- Hangs the left rail of a small overhead gantry between two cabinet posts, 624 mm apart face to face.
- Datum: the rail's axis; "out" is towards the cabinet's side.
- The rail is a 10 mm bar, 613 mm long, midway between the posts. An M5 button-head screw, head 2.75 mm high, enters each end.
- Post screws: two 3.5 mm tapping screws per post, 6 mm out, 50 and 133 mm up.
- A rubber buffer of 10 mm faces the bridge at each end, 6 mm out and 8.5 mm down, with a 10 mm magnet beside it, 7 mm in and 11.5 mm down.
- Load: 45 N on the rail; 6.3 kg at 0.2 m/s against the buffers if a switch fails.
- Room: moving parts reach 10 mm out, the side window starts at 19.5 mm out, and a frame rail lies 154 mm up.
- 400 a year.

Between the moving bridge and the window there are only 9.5 mm, so the bearer is an upright web of 2 mm steel standing 16 to 18 mm out. Laser cutting and four folds make it in one piece, which fixes both ends of the rail to each other before it meets the cabinet.

The web is 189 mm high over most of its length, so 45 N doesn't bend it noticeably. All four tabs fold inward and are 30 mm wide. The upper two lie on the posts and take the tapping screws. The lower two take the rail's ends.

The lower tabs stand 3.5 mm off the posts. Without that step the rail screws' heads, 2.75 mm high, would foul them. The same tabs give buffers and magnets a flat seat facing the bridge. At the rear, web and tab reach 54 mm lower than at the front. The finish is powder coat.

CAD program (CadQuery, mm):

```python
"""Left bearer, in the cabinet's coordinates: the rail's axis runs along y at x = -372, z = 1722, and out is -x.
It is drawn as the right bearer, at x = +372, and mirrored at the end."""

import math
import cadquery as cq

BRACKET = 2
CLEAR = 4
CLEAR_M = {2: 2.4, 3: 3.4, 4: 4.5, 5: 5.5, 6: 6.6}
SIDE = 402
BACK = 704
POST = 50
REAR_POST_DEEP = 30
BAY_FRONT, BAY_BACK = POST, BACK - REAR_POST_DEEP
POST_SCREW_LINE = SIDE - 22
RAIL_X = 372
RAIL_Z = 1722
BEARER_X, BEARER_LOW, BEARER_HIGH, GUSSET = 390, 1685, 1874, (125, 54)
TAB_SET, TAB_TOP = 3.5, 1740                # the rails' tabs stand off the posts by more than a screw's head


def flange(y, inward, z0, z1, length, thick):
    """An upright flange with its bend, with an inner radius of one thickness.
    Its outer face is at y, inward (1 or -1) points to the sheet, and length is measured outside."""
    bend, diagonal = 2 * thick, math.sqrt(0.5)
    return (
        cq.Workplane("XY", origin=(BEARER_X, y, z0))
        .moveTo(0, inward * bend)
        .threePointArc((-bend * (1 - diagonal), inward * bend * (1 - diagonal)), (-bend, 0))
        .lineTo(-length, 0)
        .lineTo(-length, inward * thick)
        .lineTo(-bend, inward * thick)
        .threePointArc((-bend + thick * diagonal, inward * (bend - thick * diagonal)), (-thick, inward * bend))
        .close()
        .extrude(z1 - z0)
    )


def make_right_bearer():
    """Carries one rail between the posts, behind the top of the side glass; the rail's ends are screwed to its two lower tabs."""
    low, step, near, far = BEARER_LOW - GUSSET[1], TAB_TOP + 2.5 * BRACKET, BAY_FRONT + TAB_SET, BAY_BACK - TAB_SET
    setback = 2 * BRACKET                   # from a flange's outer face to the start of its bend
    relief = 2.5 * BRACKET

    # the flat sheet, up to the bends, with a relief between the upper and lower flanges
    bearer = (
        cq.Workplane("YZ", origin=(BEARER_X, 0, 0))
        .polyline([
            (near + setback, BEARER_LOW),
            (BAY_BACK - 8 - GUSSET[0], BEARER_LOW),
            (far - 8, low),
            (far - setback, low),
            (far - setback, TAB_TOP),
            (far - relief, TAB_TOP),
            (far - relief, step),
            (BAY_BACK - setback, step),
            (BAY_BACK - setback, BEARER_HIGH),
            (BAY_FRONT + setback, BEARER_HIGH),
            (BAY_FRONT + setback, step),
            (near + relief, step),
            (near + relief, TAB_TOP),
            (near + setback, TAB_TOP),
        ])
        .close()
        .extrude(-BRACKET)
    )

    for y, inward, z0, z1 in ((near, 1, BEARER_LOW, TAB_TOP), (far, -1, low, TAB_TOP),
                              (BAY_FRONT, 1, step, BEARER_HIGH), (BAY_BACK, -1, step, BEARER_HIGH)):
        bearer = bearer.union(flange(y, inward, z0, z1, 30, BRACKET))

    # each screw line runs through the front and back flanges
    post_holes = (
        cq.Workplane("XZ")
        .pushPoints([(POST_SCREW_LINE - 2, z) for z in (1772, 1855)])
        .circle(CLEAR / 2)
        .extrude(-BACK)
    )
    rail_holes = cq.Workplane("XZ").center(RAIL_X, RAIL_Z).circle(CLEAR_M[5] / 2).extrude(-BACK)
    return bearer.cut(post_holes).cut(rail_holes)


result = make_right_bearer().mirror("YZ")
```
